- Seals the top edge of a robot's chest side panel against the roof, so that rain stays out and the fan draws only filtered air.
- Datum: middle of the chest, seen from above. The panel is 1.5 mm sheet. Its inner face runs at x 246 from y -67 to 67, then at 45 degrees to (182, ±131), and turns inward along front and back.
- The gap between panel edge and roof is 1.3 mm.
- The roof's turned-down edge stands 0.5 mm outside the panel along the side and the 45 degree corners. At front and back, from x 183 inward, the roof sheet is bent down and lies against the panel's outside. All these bends have an inside radius of 1.5 mm.
- The roof is lifted off for service, and the seal must stay with it.
- Sun-heated metal, 40 °C air. Left and right panels mirror each other; 40 gaskets a year.

Soft closed-cell EPDM foam with an adhesive back seals at low pressure and sticks to the roof. I take 2 mm sheet: the 1.3 mm gap presses it to 65 % of its thickness.

The strip is 6 mm wide and follows the panel. Its outer edge is flush with the panel's outside, so along side and corners it stays 0.5 mm clear of the turned-down edge's upright face. The bend above it presses the outermost 1 mm of the strip by up to 0.4 mm more, and the last 9 mm at each end reach right into the roof's bend; the soft foam gives there. The other 4.5 mm lies inside, so the sheet's edge still meets foam if the panel sits a few millimetres inward.

It runs round both corners and ends at x 174, 8 mm past them. It is cut as one piece, because butt joints at the corners would be the first places to leak.

Front and back are alike, so the same gasket turned half round fits the left panel, and one cutting outline serves both.

The model, in CadQuery:

```python
"""Roof gasket. Lies on the top edge of a side panel; turned round, it fits the left side"""

import cadquery as cq

SKIN_T = 1.5
CHEST_X = 246
CHEST_REAR = -190
CHEST_FRONT = 72
CHEST_CORNER = 64
ROOF_FOAM = 2
ROOF_SEAL = 6


def octagon(half_x, half_y, corner):
    quarter = [(half_x, half_y - corner), (half_x - corner, half_y)]
    half = quarter + [(-x, y) for x, y in quarter[::-1]]
    return half + [(-x, -y) for x, y in half]


def at_x(x):
    return cq.Workplane("YZ", origin=(x, 0, 0))


CHEST_PLAN = [(CHEST_X - CHEST_CORNER, CHEST_REAR), (CHEST_X, CHEST_REAR + CHEST_CORNER), (CHEST_X, CHEST_FRONT - CHEST_CORNER), (CHEST_X - CHEST_CORNER, CHEST_FRONT)]

plan = octagon(CHEST_X, (CHEST_FRONT - CHEST_REAR) / 2, CHEST_CORNER)
opening = cq.Workplane("XY").polyline(plan).close().offset2D(SKIN_T - ROOF_SEAL).extrude(ROOF_FOAM)
right_side = at_x(CHEST_PLAN[0][0] - 8).rect(2 * CHEST_X, 2 * CHEST_X).extrude(CHEST_X)

gasket = (
    cq.Workplane("XY")
    .polyline(plan)
    .close()
    .offset2D(SKIN_T)
    .extrude(ROOF_FOAM)
    .cut(opening)
    .intersect(right_side)
)

result = gasket
```
